At the tool end of a laser robot, a bundle of fibre, hoses and cables needs a last guide before it arches into the head.

The guide screws to the flat side of the tool's mounting plate with two M5 screws, 20 mm apart on a level line. From the midpoint between them, the bundle passes through the plate's plane at a point 24 mm back and 93 mm up, leaning upward by just under 30°.

- Bundle: 32 mm across. The largest plug to be threaded through is 30 mm.
- The bundle is tied to the guide, and must not be cut or chafed.
- A motor housing begins 31 mm ahead of the midpoint.
- Pull along the bundle: 100 N.
- The robot carries it at the wrist, so keep it light.
- 200 a year, in a cell with spatter.

A flat eye with a foot meets all of this without a bend. It is cut by laser from 6 mm 6061-T6, which is light, and tumbled so that no edge can cut a hose. Then it is anodised.

The bore is 52 mm. The 30 mm fibre plug goes through first and the thinner lines follow. At least 20 mm of metal surrounds the bore, and a cable tie round this rim holds the bundle near the top of the bore.

Toward the motor housing the ring ends about 24 mm from the midpoint, which leaves 7 mm.

The foot is about 40 mm wide with two 6 mm holes. A 100 N pull acts 93 mm above the screws, so the section through the holes sees 100 x 93 / (27.5 x 6² / 6) = 56 MPa, well below the alloy's yield.

The model, in OpenSCAD:

```openscad
// Cable ring, drawn flat: x runs forward and y up. The midpoint between the screws is at x = 116, y = -42, and the face at z = 6 lies on the mounting plate (the gusset).

$fn = 180;
eps = 0.01;

RING_AT = [92, 44];
RING_BORE = 52;
RING_T = 6;
RING_BOLTS = [[106, -42], [126, -42]];
BOLT_HOLE = 6;

// The points of one rounded corner (x, y, r) of an anticlockwise polygon.
function corner_arc(before, here, after) =
    let (
        point = [here[0], here[1]],
        to_here = point - [before[0], before[1]],
        to_after = [after[0], after[1]] - point,
        come = to_here / norm(to_here),
        go = to_after / norm(to_after),
        turn = atan2(cross(come, go), come * go),
        r = here[2],
        leg = r * abs(tan(turn / 2)),
        centre = point - come * leg + sign(turn) * r * [-come[1], come[0]],
        first = atan2(come[1], come[0]) - sign(turn) * 90,
        steps = ceil($fn * abs(turn) / 360)
    )
    [for (i = [0 : steps])
        let (a = first + turn * i / steps)
        centre + r * [cos(a), sin(a)]];

function outline(corners) =
    let (n = len(corners))
    [for (i = [0 : n - 1])
        each corner_arc(corners[(i + n - 1) % n], corners[i], corners[(i + 1) % n])];

// A rounded polygon, extruded from z0 to z1.
module slab(corners, z0, z1) {
    translate([0, 0, z0])
        linear_extrude(height = z1 - z0)
            polygon(outline(corners));
}

module hole(at, d) {
    translate([at[0], at[1], -eps])
        cylinder(d = d, h = RING_T + 2 * eps);
}

x = RING_AT[0];
z = RING_AT[1];

difference() {
    slab([[96, -52, 6], [135, -52, 6], [x + 50, z + 50, 48],
          [x - 50, z + 50, 49], [x - 50, z - 34, 49], [96, -20, 16]], 0, RING_T);
    hole(RING_AT, RING_BORE);
    for (p = RING_BOLTS)
        hole(p, BOLT_HOLE);
}
```
